An arm of a folding quadcopter turns by hand through 51.5 degrees on this pivot. From the top down, it passes a 2.5 mm plate and a 7 mm arm, both with 6 mm reamed bores, then a 2.5 mm plate with a 6.2 mm hole. An M4 x 8 screw with a 1 mm washer comes up from below and must squeeze the whole stack with 750 N, so that friction holds the arm; the pivot has to be held by a 4 mm hexagon key meanwhile. Flight adds 273 N of lift. It sees rain and grit, and 4,000 are used a year.

Laminate or metal, a bore wears quickly on a screw thread, so the arm gets a smooth journal with the thread inside it. Stainless 303 turns well and stands rain. The journal is 5.96 mm across, 0.04 mm under the bores.

Length decides whether the clamp works. The stack is 12 mm, so the journal is 11.4 mm: it ends 0.6 mm inside the lower plate, and the washer presses on the plate, not on the sleeve. The screw still engages 6.4 mm, in 8 mm of thread. Round the M4 thread 15.3 mm² of steel is left, and 750 + 273 N gives 67 MPa.

The 13 mm cap spreads the clamp to under 8 MPa on the top plate. It is only 2.2 mm high, with a 2 mm deep socket for the key. About 1 mm of metal remains between the socket's cone and the drill point of the thread.

CAD program (FreeCAD, mm):

```python
"""Pivot sleeve. The cap bears on z = 0; the arm turns on the smooth journal, which is tapped M4 from its end."""

import math
import FreeCAD as App
import Part
from FreeCAD import Vector

PLATE_T = 2.5
ARM_T = 7
LEAD_IN = 0.3
M4, M4_PITCH = 4, 0.7
PIVOT_D = 6  # H7 in arm and main plate
PIVOT_PLAY = 0.04
CAP_D, CAP_TOP_D, CAP_T, CAP_RIM = 13, 9.6, 2.2, 0.8
SOCKET_AF, SOCKET_DEPTH, SOCKET_MOUTH = 4.05, 2, 5  # for a 4 mm hexagon key
SLEEVE_THREAD_L, SLEEVE_DRILL_L, DRILL_POINT = 8, 9.2, 140
CLAMP_ROOM = 0.6
SLEEVE_L = 2 * PLATE_T + ARM_T - CLAMP_ROOM


def drill_point(d):
    return d / 2 / math.tan(math.radians(DRILL_POINT / 2))


r, core = (PIVOT_D - PIVOT_PLAY) / 2, M4 - M4_PITCH
thread_end, hole_end, floor = SLEEVE_THREAD_L - SLEEVE_L, SLEEVE_DRILL_L - SLEEVE_L, CAP_T - SOCKET_DEPTH
hole = [(0, hole_end + drill_point(core)), (core / 2, hole_end), (core / 2, thread_end), (M4 / 2, thread_end), (M4 / 2, -SLEEVE_L)]
journal = [(r - LEAD_IN, -SLEEVE_L), (r, LEAD_IN - SLEEVE_L), (r, 0)]
cap = [(CAP_D / 2, 0), (CAP_D / 2, CAP_RIM), (CAP_TOP_D / 2, CAP_T), (SOCKET_MOUTH / 2, CAP_T)]

profile = [Vector(x, 0, z) for x, z in hole + journal + cap + [(0, CAP_T - SOCKET_MOUTH / 2)]]
sleeve = Part.Face(Part.makePolygon(profile + profile[:1])).revolve(Vector(0, 0, 0), Vector(0, 0, 1), 360)

corner_r = SOCKET_AF / 2 / math.cos(math.radians(30))
corners = [
    Vector(corner_r * math.cos(math.radians(a)), corner_r * math.sin(math.radians(a)), CAP_T)
    for a in range(0, 360, 60)
]
socket = Part.Face(Part.makePolygon(corners + corners[:1])).extrude(Vector(0, 0, -SOCKET_DEPTH))
sleeve = sleeve.cut(socket)

point_h = drill_point(SOCKET_AF)
sleeve = sleeve.cut(Part.makeCone(0, SOCKET_AF / 2, point_h, Vector(0, 0, floor - point_h)))

result = sleeve
Part.show(result)
```
